A fuse holder hooks under one lip of a 35 mm rail, and this sliding part must catch the other lip by itself when the holder is pressed down, and let go when a screwdriver pulls it outward. With the rail's edge and top face as datum, the lip is 1 mm thick; the housing guides the part in a channel 10.3 mm wide, from 1.5 to 4.45 mm below the face, that opens at the housing's end 24.2 mm outside the edge. A spring, 3.5 mm outside and 2.5 mm inside diameter, pushes it toward the rail along a line 0.4 mm above the face, from a wall 18.7 mm outside the edge, under a roof 2.4 mm above the face; it is 13 mm long when latched and gives 1.45 N/mm x 4.5 mm = 6.5 N, in air of up to 40 °C, and 18,000 parts are needed each year. When the holder is off the rail, a housing wall 2.6 mm outside the edge, from 0.1 mm below the face up to the roof, can stop the part's inward travel.

Acetal suits a part that slides in a plastic channel and over a steel edge, as it runs dry with little friction. At 18,000 a year it is moulded, with one slide for the screwdriver's eye.

The nose reaches 1.6 mm under the lip, with 0.1 mm of play below it. Its underside slopes back 2.8 mm over a height of 2.2 mm, so pressing the holder down drives the latch outward. A shoulder above the nose bears on the rail's edge, and the spring's 6.5 N there takes up the play across the rail.

The spring pushes on an upright lug and runs over a 2.2 mm pin. The pin stops 2.2 mm short of the housing wall, so it also ends the travel, 0.6 mm after the nose is clear. Off the rail the lug meets the inner wall after 0.6 mm, so the slope still begins 0.6 mm outside the rail's edge.

The outer end stands 5.5 mm out of the housing and has an eye of 6 x 2.4 mm. At full travel the spring gives 1.45 x 6.7 = 9.7 N, which puts about 9.7 x 6 / 4 / 1.13 = 13 MPa in the 1.6 mm bar beyond the eye.

CAD program (build123d, mm):

```python
"""Latch, as it sits on the rail: the rail's edge is at y = -17.3 and its top face at z = 0; outward is -y."""

from build123d import *

DRAFT = 0.5
RAIL_W = 35
RECESS = 17.7
HOOK = 15.7
LIP = -1.1
LATCH_W, LATCH_END, LATCH_Z, LATCH_TRAVEL, LATCH_SPARE = 10, -47, (-4.3, -1.65), 2.2, 0.6
LUG_Y = (-23, -20.5)
SPRING_L = 13
SPRING_Z = 0.4


def span(u0, u1, v0, v1):
    return [(u0, v0), (u1, v0), (u1, v1), (u0, v1)]


def latch_eye():
    with BuildPart() as eye:
        with Locations((0, LATCH_END + 2.8, LATCH_Z[0])):
            Box(6, 2.4, 20, align=(Align.CENTER, Align.CENTER, Align.MIN))
    return eye.part


low, high = LATCH_Z
with BuildPart() as latch:
    with BuildSketch(Plane.YZ):
        Polygon((LATCH_END, low), (-HOOK - LATCH_TRAVEL - LATCH_SPARE, low), (-HOOK, low + LATCH_TRAVEL), (-HOOK, LIP),
                (LUG_Y[1], LIP), (LUG_Y[1], high), (LATCH_END, high))
        Polygon(span(*LUG_Y, high, SPRING_Z + 1.8))
        Polygon(span(LUG_Y[1], RECESS - RAIL_W, high, -0.35))  # shoulder that the spring presses on the rail's edge
    extrude(amount=LATCH_W / 2, taper=DRAFT)
    mirror(about=Plane.YZ)
    with BuildSketch(Plane.XZ.offset(-LUG_Y[0] - 1)), Locations((0, SPRING_Z)):  # guides the spring and ends the travel
        Circle(1.1)
    extrude(amount=SPRING_L - LATCH_TRAVEL + 1)
    add(latch_eye(), mode=Mode.SUBTRACT)

result = latch.part
```
